This is the rear half of the shell round a toy robot's left shoulder. It turns with the arm and helps to hold the upper-arm link.

Datum: the swing axis on the seam between the halves; x outward, y up, depth backward from the seam.
- The torso's flat face is at x = -7.0; the cap turns against it all round.
- Shoulder peg on the axis: 6 mm square up to x = -4.3, then a head 8 high, 9 deep, 1.4 thick. It must drive the cap and not pull out.
- Link: pivots at x = 2.5, y = 0; eye 4.4 mm thick, centred on the seam; fan of 9.6 mm radius with a rim 6.2 wide. It hangs down and swings from 10 degrees inward to 90 outward, and must stop there.
- Front half: a post on the pivot ends 2.3 mm behind the seam, with a 1.6 mm hole for a 2 x 6 screw. Its edge has a lip 0.6 high, set in by 0.8.
- O-ring 4 x 1.5: sits round that post in the eye's 6.5 mm bore and brakes the link. This half must keep it in.
- Pull on the arm: 67 N. Drops: 850 mm.
- 200,000 a year.

Peg, link and front half must all be trapped by one closing move, so every seat in this half opens toward the seam and the ABS moulding needs no slide.

The shell is 1.5 mm thick, a D-shaped barrel 12 mm deep on a round collar of 11 mm radius. Only the collar faces the torso, 0.5 mm away. Its end wall grows to 2 mm where the peg's head bears, with half of a square hole as the key. The head overlaps the hole by about 35 mm² over both halves: 67 N gives under 2 MPa.

A slot, 3.4 mm deep in this half, clears the link's rim by 0.3 mm. Its lower end stops the arm at 10 degrees inward, and the collar's wall meets the fan's flat top at 90.

A boss 6.8 mm across faces the link at 2.3 mm from the seam and keeps the O-ring in, with thin crossed ribs to guide the eye. The screw's head sinks in it onto a floor of 1.6 mm, which leaves 4.4 mm of the screw in the post: 2.5 mm of full thread, less the 1.6 mm point and the hole's 0.3 mm lead-in. A groove takes the front half's lip.

The model, in build123d:

```python
"""Left cap rear. It is drawn toward +z as the right one and mirrored at the end, so that its depth runs toward -z."""

import math
from functools import cache
from build123d import *

WALL = 1.5
JOINT_WALL = 2
DRAFT = 1
PLAY = 0.1  # a side, in the seam and between cap and link
LIP, SKIRT = 0.9, 0.7  # seams are half laps: the lip's height, and the wall that is left outside it
SPIGOT_D = 4.2
SEAT_D = 6.5
JOURNAL_D = SEAT_D - 2 * PLAY
SCREW_D, SCREW_L = 2, 6
PILOT_D, BOSS_D, CLEAR_D = 1.6, 4.2, 2.3
WELL_D = 4.4
SLEEVE_D = 6.6
WELL_FLOOR = 1.6
CAP = [(12.6, 0), (11.5, 5.4), (8.2, 10), (3.1, 12.7), (-2.5, 12.9), (-8.5, 11.4), (-13, 6), (-14, 0)]
CAP_RISE = [(0, 0, 0), (3, 0.06, 0), (6.8, 0.2, 0), (8.6, 1, 0.3), (10.8, 3.4, 1.3), (13, 6.8, 2.4)]
CAP_CHEEK, CHEEK_R, CHEEK_AT = 12, 55, (-1, -2.5)  # a nearly flat facet in front and behind: its height, radius and middle
CAP_BASE, CAP_COLLAR, CAP_BACK, CAP_BEVEL = -6.5, 11, -5.3, (-4, 8)  # the round collar that turns on the torso; the D's straight back, and its bevel
SLOT_W, SLOT_TOP = 6.8, 61
CAP_LIP = 0.6  # the height of this cap's lip, in place of LIP
PEG_D = 6
PEG_HEAD = (8, 9, 1.4)
LIFT_OUT = 2.5
LIFT_RANGE = (-10, 90)
LINK_W = 8.4
LINK_T = 4.4
CAP_JAW, LIFT_RING = LINK_T / 2 + PLAY, -1.2
RING_AT = 0.9


def tan(degrees):
    return math.tan(math.radians(degrees))


def polar(radius, degrees, centre=(0, 0)):
    return (centre[0] + radius * math.cos(math.radians(degrees)), centre[1] + radius * math.sin(math.radians(degrees)))


def oblong(x0, y0, x1, y1, radius=0):
    return [(x0, y0, radius), (x1, y0, radius), (x1, y1, radius), (x0, y1, radius)]


def outline(corners, z=0, inset=0):
    """A closed wire through corners (x, y, radius), counter-clockwise, drawn in by inset."""
    spots = [Vector(p[0], p[1], z) for p in corners]
    ends = []
    for k, spot in enumerate(spots):
        come, go = (spot - spots[k - 1]).normalized(), (spots[(k + 1) % len(spots)] - spot).normalized()
        turn = math.atan2(come.cross(go).Z, come.dot(go))
        inward = Vector(-come.Y - go.Y, come.X + go.X).normalized()
        spot += inward * (inset / math.cos(turn / 2))
        radius = corners[k][2] if len(corners[k]) > 2 else 0
        radius = radius and max(radius - inset * math.copysign(1, turn), 0.15)
        run = radius * abs(math.tan(turn / 2))
        ends.append((spot - come * run, spot + inward * math.copysign(radius / math.cos(turn / 2) - radius, turn), spot + go * run, radius))
    edges = []
    for (a, middle, b, radius), after in zip(ends, ends[1:] + ends[:1]):
        edges += [Edge.make_three_point_arc(a, middle, b)] if radius else []
        edges.append(Edge.make_line(b, after[0]))
    return Wire(edges)


def stepped(corners, *levels):
    """A solid of one outline through levels (z, inset), straight from each to the next."""
    return Solid.make_loft([outline(corners, z, inset) for z, inset in levels], ruled=True)


def drafted(corners, root, tip, draft=DRAFT, inset=0):
    """An outline drawn from z = root to tip, narrowing by the draft."""
    return stepped(corners, (root, inset), (tip, inset + abs(tip - root) * tan(draft)))


def turned(*rings, at=(0, 0)):
    """A round solid about an upright axis, through rings (z, diameter)."""
    rim = [(0, 0, rings[0][0]), *[(d / 2, 0, z) for z, d in rings], (0, 0, rings[-1][0])]
    return Pos(*at) * Solid.revolve(Face(Wire.make_polygon(rim)), 360, Axis.Z).rotate(Axis.Z, 50)


def post(at, d, tip, root, draft=0.6):
    """A round post, or a core pin, of diameter d at its tip, which widens toward its root."""
    return turned((tip, d), (root, d + 2 * abs(root - tip) * tan(draft)), at=at)


def above(z=0):
    return Solid.make_box(400, 400, 200, Plane((-200, -200, z)))


def lap(inside, lip, low=-200, high=200, height=LIP):
    """The lip of a seam on z = 0, or its groove, between two values of y. inside(wall) is the grooved half less a wall."""
    more = 0 if lip else 0.2
    band = inside(SKIRT + PLAY * lip) & Solid.make_box(400, high - low + 2 * more, height + 0.2 + 2 * more, Plane((-200, low - more, -0.2 - more)))
    return flipped(band) if lip else band


def eased(rows):
    """Rows of numbers as the cage of a cubic curve: the curve's own rows, four to each step."""
    for _ in range(2):
        kept = [rows[0], *[[(a + 6 * b + c) / 8 for a, b, c in zip(*three)] for three in zip(rows, rows[1:], rows[2:])], rows[-1]]
        between = [[(a + b) / 2 for a, b in zip(*two)] for two in zip(rows, rows[1:])]
        rows = [row for pair in zip(kept, between) for row in pair] + [kept[-1]]
    return rows


def pillow(contours, wall=0):
    """Half a sculpted body on z = 0, lofted upward through a cage of closed contours (z, points), less a wall all round.
    The first contour is the rim; the body reaches a little below it."""
    (_, rim), (z1, second) = contours[:2]
    under = [(2 * p[0] - q[0], 2 * p[1] - q[1]) for p, q in zip(rim, second)]
    rows = eased([[z, *[v for p in points for v in p]] for z, points in [(-z1, under), *contours]])[2:]
    net = [[Vector(x, y, row[0]) for x, y in zip(row[1::2], row[2::2])] for row in rows]
    wires, count = [], len(rim)
    for k, ring in enumerate(net):
        low, high = net[max(k - 1, 0)], net[min(k + 1, len(net) - 1)]
        normals = [(ring[(j + 1) % count] - ring[j - 1]).cross(high[j] - low[j]).normalized() for j in range(count)]
        drop = wall * sum(n.Z for n in normals) / count
        poles = [p - Vector(0, 0, drop) - Vector(n.X, n.Y) * ((wall - drop * n.Z) / max(1 - n.Z ** 2, 0.15)) for p, n in zip(ring, normals)]
        wires.append(Wire([Edge.make_bspline(poles, range(count + 1), 3, periodic=True)]))
    return Solid.make_loft(wires)


def drawn_in(points, by):
    """A cage's contour, drawn in all round."""
    out = []
    for k, (x, y) in enumerate(points):
        way = (Vector(points[(k + 1) % len(points)]) - Vector(points[k - 1])).normalized()
        out.append((x - way.Y * by, y + way.X * by))
    return out


def flipped(shape):
    return shape.mirror(Plane.XY)


def fin(x0, y0, x1, y1, tip, root=40):
    """A rib of that outline at its tip, which thickens toward its root."""
    return drafted(oblong(x0, y0, x1, y1), tip, root, -0.6)


def boss(at, tip, root=40, d=BOSS_D):
    return post(at, d, tip, root)


def pilot(at, mouth, deep=SCREW_L):
    """The cored hole that a tapping screw cuts its thread in, with a lead-in."""
    way = math.copysign(1, deep)
    return turned((mouth - way, SCREW_D + 0.2), (mouth, SCREW_D + 0.2), (mouth + way * 0.3, PILOT_D), (mouth + deep, PILOT_D - abs(deep) * 0.018), at=at)


def well(at, foot, nest=0, top=40, hole=CLEAR_D, seat=WELL_FLOOR):
    """What is cored out of a sleeve: the well, the screw's hole, and a nest that centres the boss."""
    floor = foot + seat
    under = [(foot - nest - 0.1, BOSS_D + 0.7), (foot - nest + 0.3, BOSS_D + 2 * PLAY), (foot, BOSS_D + 2 * PLAY)] if nest else []
    return turned(*under, (foot - (0 if nest else 0.1), hole), (floor, hole), (floor, WELL_D), (top, WELL_D + 2 * (top - floor) * tan(0.6)), at=at)


@cache
def cap_body(wall=0):
    """Half a shoulder cap about the swing axis x, less a wall: a D-shaped barrel with a flat cheek, on a round collar."""
    rim = [*CAP, *[(x, -y) for x, y in CAP[-2:0:-1]]]
    (edge, foot), r = CAP_BEVEL, CAP_COLLAR - wall
    back = [(CAP_BACK - 0.1, -4), (CAP_BACK + 0.1, foot, 2 + wall), (2 * edge - CAP_BACK, 2 * CAP_CHEEK - foot), (18, 16), (18, -4)][::-1]
    with BuildPart() as body:
        add(pillow([(z, [(x, y - drop) for x, y in drawn_in(rim, by)]) for z, by, drop in CAP_RISE], wall))
        add(Solid.extrude(Face(Plane.XZ * outline(back, -20, wall)), (0, -40, 0)), mode=Mode.INTERSECT)
        add(Pos(*CHEEK_AT, CAP_CHEEK - CHEEK_R) * Rot(0, 90, 0) * Solid.make_sphere(CHEEK_R - wall), mode=Mode.INTERSECT)
        add(Rot(0, 90, 0) * turned((CAP_BASE - 1, 2 * r + 0.2), (-1, 2 * r - 0.6)).rotate(Axis.Z, -50) & drafted(oblong(CAP_BASE + wall, -20, 20, 20), -1, 15, 0.6, -0.01))
    return body.part


def cap_slot():
    """The link's slot: its lower end stops the arm's fall."""
    edge = Pos(LIFT_OUT, 0) * Rot(0, 0, LIFT_RANGE[0])
    low = [tuple((edge * Pos(-LINK_W / 2 - 0.05, y)).position)[:2] for y in (-7, -18)]
    return drafted([*low, (20, -18), (20, 18), polar(20, SLOT_TOP), polar(8, SLOT_TOP)], -1, SLOT_W / 2, 3, -0.16)


def cap_key_hole():
    return drafted(oblong(CAP_BASE - 2, -PEG_D / 2, CAP_BASE + JOINT_WALL + 0.3, PEG_D / 2), -1, PEG_D / 2 + 0.05, 0, -0.05)


def cap_half(front):
    hinge, cheek, pad = (LIFT_OUT, 0), CAP_JAW, PEG_HEAD[0] / 2
    with BuildPart() as cap:
        add(cap_body() & above())
        add(lap(cap_body, front, height=CAP_LIP), mode=Mode.ADD if front else Mode.SUBTRACT)
        with BuildPart(mode=Mode.SUBTRACT):
            add(cap_body(WALL))
            add(boss(hinge, cheek, 12, SLEEVE_D + 0.2), mode=Mode.SUBTRACT)
            add(fin(CAP_BASE, -pad, CAP_BASE + JOINT_WALL - 0.05, pad, -1, 12), mode=Mode.SUBTRACT)  # bears the peg's head
            add([fin(LIFT_OUT - x, -y, LIFT_OUT + x, y, cheek, 12) for x, y in ((4.3, 0.5), (0.5, 4.3))], mode=Mode.SUBTRACT)  # guide the link's eye
        add([cap_slot() - post(hinge, 9, -2, 4), cap_key_hole()], mode=Mode.SUBTRACT)
        if front:
            add(turned((cheek, JOURNAL_D), (LIFT_RING + RING_AT + 0.25, JOURNAL_D), (LIFT_RING + RING_AT, JOURNAL_D - 0.5), (LIFT_RING + RING_AT, SPIGOT_D), (0.25 - cheek, SPIGOT_D), (-cheek, SPIGOT_D - 0.5), at=hinge))
            add(pilot(hinge, -cheek, 12.6), mode=Mode.SUBTRACT)
        else:
            add(well(hinge, cheek, top=14), mode=Mode.SUBTRACT)
    return cap.part


@cache
def make_right_cap_rear():
    return cap_half(False)


result = mirror(make_right_cap_rear(), Plane.XY)
```
